Design the piece that holds one end of a sealing band, 38 mm wide and 0.2 mm thick, in the end head of a linear actuator. The band lies on the head's flat floor under a steel shim 0.5 mm thick, 12 mm long and as wide as the band; above it the head has an open channel 16.5 mm long and 6.7 mm deep, whose walls lean inward at 60° to the floor and leave 38.6 mm at the top. The band carries only the drag of the parts that slide on it, hand tools must release it from above, nothing may stand above the head, and 1,000 are needed a year for use among dust and splashes.

The leaning walls can hold a piece down, so the clamp is a dovetail that jacks itself against them. Two M5 set screws through it press on the shim, and the clamp rises until its flanks lock. No thread is needed in the head.

It is milled from 6061-T6 and anodised, 16.5 mm long to fill the channel. At 5.6 mm thick it clears the shim by 0.4 mm, so the force goes through the screws. A 6 mm set screw then ends flush with the top.

The screws stand 9.3 mm either side of the middle, to press the band evenly. At 0.5 N m each pushes about 0.5 / (0.2 × 0.005) = 500 N. That bends the clamp, beside its threaded holes, to roughly 110 MPa. The torque must stay there, since the thin section has little to spare for a heavy hand.

The part in build123d (millimetres):

```python
"""Drive clamp, drawn where it locks. The channel's floor lies at z = 35.3 and the head's top at z = 42; x runs along the band from the clamp's middle."""

import math
from build123d import *

SIDES = (1, -1)
M5 = (5, 0.8, 4.2)
LIP_TOP = 35.3
DOVETAIL_W, DOVETAIL_ANGLE = 38.6, 60
CLAMP_GAP = 1.1
CLAMP_LAND = 0.6
SET_SCREW_Y = 9.3
HEAD_TOP = 42
DRIVE_HEAD_T = 16.5


def dovetail_y(z):
    return DOVETAIL_W / 2 + (HEAD_TOP - z) / math.tan(math.radians(DOVETAIL_ANGLE))


length = DRIVE_HEAD_T

bottom = LIP_TOP + CLAMP_GAP
half = [(dovetail_y(bottom + CLAMP_LAND), bottom), (dovetail_y(bottom + CLAMP_LAND), bottom + CLAMP_LAND), (DOVETAIL_W / 2, HEAD_TOP)]
with BuildPart() as clamp:
    with BuildSketch(Plane.YZ):
        Polygon(*half, *[(-y, z) for y, z in reversed(half)], align=None)
    extrude(amount=length / 2, both=True)
    with Locations(*[(0, s * SET_SCREW_Y, HEAD_TOP) for s in SIDES]):
        Hole(M5[0] / 2)

result = clamp.part
```
